The pull rod of a robot's balancing spring ends in an eye, which swings in a slot in the robot's arm. The pin through both is to be designed. All depths count from the seat face on the arm.

- The arm has a 35 mm bore, 132 mm deep, crossed by the slot from 38 to 92 mm.
- The seat is 80 mm across, with four M8 threads, 14 mm deep, on a 57 mm circle.
- The eye holds two needle bearings without inner rings, for a 35 mm track, at 44 to 64 and 66 to 86 mm.
- Load: up to 34.2 kN across the pin, with the eye swinging back and forth.
- The bearings are greased in place, from outside, through an M8 nipple.
- The pin must come out for service. Even with the arm upright the spring pulls with 12 kN; a jack screw in its housing can then take this off the pin.
- 600 are needed each year.

The needles run straight on the pin, so its surface must be as hard as a bearing ring while its core stays tough. I choose 16MnCr5, turned, case-hardened and ground to 34.98 mm, which still slides into the 35 mm bore. No grinding wheel reaches into a sharp corner between shank and head, and what it left there would hold the head off its seat. So a relief groove, 2.5 mm wide and 0.3 mm deep, runs round the shank under the head. Its corners are rounded by 0.2 mm at most, which keeps them clear of the bore's edge.

Each bearing passes on 17.1 kN, about 35 mm from the middle of the arm's wall. That gives 600 N m and, on a 35 mm section, about 142 MPa. The shank is 128 mm long, so it has 36 mm of support beyond the slot and ends 4 mm short of the bore's floor.

A head 76 mm across and 8 mm thick lies in the seat. Four screws through it keep the pin from turning or creeping out. Before they are loosened, the jack screw must hold the spring, or the rod snaps back as the pin leaves the eye. A puller in the nipple's thread then draws the pin. Grease enters an M8 thread in the head, runs down a 6.8 mm hole and leaves through a 3 mm outlet at a depth of 65 mm, in the gap between the two bearings.

CAD program (CadQuery, mm):

```python
"""Eye pin. z runs into the arm from the head's outer face, so the seat face on the arm lies at z = 8."""

import cadquery as cq

LEAD_IN = 0.5
TIP = 0.18  # the length of the drill's point over its diameter

BALANCER_Y = -185
PIN_D, PIN_HEAD, PIN_HEAD_T, PIN_CIRCLE = 35, 76, 8, 57
PIN_LENGTH = PIN_HEAD_T + 128
EAR_FACE = -264
RELIEF_W, RELIEF_DEPTH = 2.5, 0.3  # the groove under the head, where the grinding wheel runs out; its corners are rounded by 0.2 at most
EYE_MIDDLE, GREASE_WAY = PIN_HEAD_T + BALANCER_Y - (EAR_FACE + 14), 6.8
SCREW_CLEAR = 9
NIPPLE_D, NIPPLE_DEPTH = 8, 8
OUTLET_D = 3

head_r = PIN_HEAD / 2
pin_r = (PIN_D - 0.02) / 2
relief_r = pin_r - RELIEF_DEPTH

# the turned pin
piece = (
    cq.Workplane("XZ")
    .polyline([
        (0, 0),
        (head_r - LEAD_IN, 0),
        (head_r, LEAD_IN),
        (head_r, PIN_HEAD_T - LEAD_IN),
        (head_r - LEAD_IN, PIN_HEAD_T),
        (relief_r, PIN_HEAD_T),
        (relief_r, PIN_HEAD_T + RELIEF_W),
        (pin_r, PIN_HEAD_T + RELIEF_W),
        (pin_r, PIN_LENGTH - LEAD_IN),
        (pin_r - LEAD_IN, PIN_LENGTH),
        (0, PIN_LENGTH),
    ])
    .close()
    .revolve(360, (0, 0), (0, 1))
)

# grease way
way_depth = EYE_MIDDLE + 3
grease_way = (
    cq.Workplane("XZ")
    .polyline([(0, 0), (GREASE_WAY / 2, 0), (GREASE_WAY / 2, way_depth), (0, way_depth + TIP * GREASE_WAY)])
    .close()
    .revolve(360, (0, 0), (0, 1))
)

# grease outlet
grease_outlet = cq.Workplane("YZ", origin=(0, 0, EYE_MIDDLE)).circle(OUTLET_D / 2).extrude(PIN_D / 2)

# nipple
nipple = cq.Workplane("XY").circle(NIPPLE_D / 2).extrude(NIPPLE_DEPTH)

# screws
screws = (
    cq.Workplane("XY")
    .polarArray(PIN_CIRCLE / 2, 45, 360, 4)
    .circle(SCREW_CLEAR / 2)
    .extrude(PIN_HEAD_T)
)

result = piece.cut(grease_way).cut(grease_outlet).cut(screws).cut(nipple)
```
